Three triacs switch the heating current of a welding machine's hot plate. Together they carry 17.4 A at about 1 V: 17 W of heat. This part carries that heat into the back of a closed steel box, 1.5 mm thick.

Take the middle triac's screw hole and the box's inner floor as datum. The triacs stand in a row 20 mm apart, each on an insulated tab 10 x 15.4 mm, held by an M3 screw. Two M4 screws come up through the floor in the same row, 35 mm either side of the middle.

The circuit board, 1.6 mm thick, lies 14.5 mm above the floor. A triac's body is 4.5 mm thick and ends 12.6 mm from its screw. Its legs are 13 mm long and leave 2.65 mm above the tab's seat; the farthest board hole is 20 mm from the screw.

Yearly need: 150.

Thin steel spreads heat poorly, so the triacs shouldn't sit straight on the box. A bar of 6061 aluminium, 84 x 25 x 8 mm, lies between them. It touches the floor over 2,100 mm², against 460 mm² for the three tabs alone.

The thickness also sets the triacs' height. With 8 mm the board is 6.5 mm above their seat, which leaves 2 mm over the bodies. The longest leg then runs 7.4 mm out, 3.9 mm up and 1.6 mm through the board: 12.9 of its 13 mm, and its rounded bends save a little. On a 6 mm bar it wouldn't get through the board.

All five holes lie on the bar's centre line and are tapped right through, M3 for the triacs and M4 for the screws from below. No nuts are needed in a place that the board covers.

The bar is sawn from flat stock of its own section, then drilled and tapped.

The model, in FreeCAD:

```python
"""Heat bar. Spreads the triacs' 17 W into the box. The middle triac's screw hole lies at x = 0, y = -5; z = 0 is the box's inner floor."""

import FreeCAD as App
import Part
from FreeCAD import Vector

TRIAC_Y, HEAT_BAR_T = -5, 8
TRIACS, HEAT_BAR_SCREWS = [(x, TRIAC_Y) for x in (-20, 0, 20)], [(x, TRIAC_Y) for x in (-35, 35)]


def level(z, points):
    return [(x, y, z) for x, y in points]


def drill(shape, d, depth, points):
    """Holes from points along z."""
    return shape.cut([Part.makeCylinder(d / 2, depth, Vector(*p)) for p in points])


def block(x0, x1, y0, y1, z0, z1):
    return Part.makeBox(x1 - x0, y1 - y0, z1 - z0, Vector(x0, y0, z0))


part = block(-42, 42, TRIAC_Y - 12.5, TRIAC_Y + 12.5, 0, HEAT_BAR_T)
part = drill(part, 3, HEAT_BAR_T, level(0, TRIACS))  # M3
part = drill(part, 4, HEAT_BAR_T, level(0, HEAT_BAR_SCREWS))  # M4

result = part
Part.show(result)
```
